Design the gear that passes a motor's torque to three planets. Its datum is the shoulder where the motor shaft steps down to 8 mm.

- Shaft: 8.012 mm in diameter, 25 long, with a key 2 mm wide from 12 to 22 mm, its top 4.8 mm from the axis.
- Planets: 24 teeth, module 0.7, 20°, centres at radius 16.8 mm, from 15.6 to 25.6 mm.
- A carrier plate turns at a quarter of the speed from 25.76 mm onward, and must not be touched.
- The gearbox is slid on over this gear; its narrowest ring, at 15 mm, has a 19.5 mm bore.
- 0.61 Nm rated and 1.22 Nm peak, both ways, at 3,900 rpm, in grease.
- Teeth cannot be ground after hardening.
- 3,000 a year.

The centre distance fixes the teeth: 2 x 16.8 / 0.7 - 24 = 24. Their tips measure 18.2 mm, which passes the 19.5 mm ring with 0.65 a side.

Load is small, 1.22 / (3 x 0.0084) = 48 N per tooth at peak, so wear decides the material. I use 16MnCr5, hobbed and case-hardened, with only the bore ground afterwards, to 8.00 mm. That gives a light press of 0.012 on the shaft, and the key carries the torque.

The piece is 25 mm long: it sits on the shaft's shoulder and ends 0.76 short of the carrier. Teeth occupy the last 10 mm. The rest is a 14 mm hub, below the tooth root of 15.05, so the hob runs out freely. The keyway is broached right through, to 5.0 mm from the axis. It clears the key's top by 0.2 and leaves 2.0 mm of hub.

The model, in FreeCAD:

```python
"""Motor pinion."""

from math import acos, cos, degrees, pi, radians, sin, tan
import FreeCAD as App
import Part
from FreeCAD import Vector

EDGE = 0.5
MOTOR_SHAFT_D, MOTOR_SHAFT_L = 8, 25
PINION_KEY = (10, 2)
MODULE = 0.7  # a stock hob
PRESSURE_ANGLE = 20
BACKLASH = 0.05
SUN_TEETH = (24, 18, 18)
PINION_L, PINION_W, PINION_HUB = MOTOR_SHAFT_L, 10, 14


def polar(r, angle):
    return Vector(r * cos(radians(angle)), r * sin(radians(angle)), 0)


def stepped(start, rows, edge=EDGE, bore=False):
    """The (r, z) line of a shaft or bore from rows of (diameter, where it ends); outer corners are chamfered."""
    way, points = (-1 if bore else 1), []
    for k, (d, end) in enumerate(rows):
        drops = [way * (d - rows[n][0]) / 2 if 0 <= n < len(rows) else 2 * edge for n in (k - 1, k + 1)]
        first, last = (max(0, min(edge, round(drop / 2, 1))) for drop in drops)
        points += [(d / 2 - way * first, start)] * (first > 0) + [(d / 2, start + first), (d / 2, end - last)]
        points += [(d / 2 - way * last, end)] * (last > 0)
        start = end
    return points


def half_section(outside, inside):
    """The face of a round piece between its outside and its bore, to revolve about Z."""
    points = [Vector(r, 0, z) for r, z in outside + inside[::-1]]
    return Part.Face(Part.makePolygon(points + points[:1]))


def gear(teeth, addendum=1.0, dedendum=1.25, backlash=BACKLASH):
    """An involute spur gear with a tooth on +X."""
    pitch = MODULE * teeth / 2
    base, root, tip = pitch * cos(radians(PRESSURE_ANGLE)), pitch - dedendum * MODULE, pitch + addendum * MODULE
    foot = base if base > root + 0.05 else root

    def involute(r):
        angle = acos(min(1, base / r))
        return tan(angle) - angle

    def flank(r, middle, side):
        return polar(r, middle + side * degrees((pi * MODULE / 2 - backlash) / (2 * pitch) + involute(pitch) - involute(r)))

    flanks = [Part.Arc(*(flank(r, 0, side) for r in (foot, (foot + tip) / 2, tip))).toShape() for side in (-1, 1)]
    feet = []
    if foot > root:
        feet = [Part.makeLine(flank(root, 0, side), flank(foot, 0, side)) for side in (-1, 1)]
    top = Part.Arc(flank(tip, 0, -1), Vector(tip, 0, 0), flank(tip, 0, 1)).toShape()
    gap = Part.Arc(flank(root, 0, 1), polar(root, 180 / teeth), flank(root, 360 / teeth, -1)).toShape()
    tooth = feet[:1] + flanks[:1] + [top] + flanks[1:] + feet[1:] + [gap]
    edges = [edge.rotated(Vector(0, 0, 0), Vector(0, 0, 1), 360 * k / teeth) for k in range(teeth) for edge in tooth]
    return Part.Face(Part.Wire(edges))


def tip_d(teeth):
    return MODULE * (teeth + 2)


PINION = (stepped(0, [(PINION_HUB, PINION_L - PINION_W), (tip_d(SUN_TEETH[0]), PINION_L)], 0.3),
          stepped(0, [(MOTOR_SHAFT_D, PINION_L)], bore=True))
PINION_KEYWAY = MOTOR_SHAFT_D / 2 + 1  # DIN 6885, from the axis


pinion = half_section(*PINION).revolve(Vector(0, 0, 0), Vector(0, 0, 1), 360)
pinion = pinion.common(gear(SUN_TEETH[0], addendum=1.1).extrude(Vector(0, 0, PINION_L)))
pinion = pinion.cut(Part.makeBox(PINION_KEYWAY, PINION_KEY[1], PINION_L, Vector(0, -PINION_KEY[1] / 2, 0)))

result = pinion.removeSplitter()
Part.show(result)
```
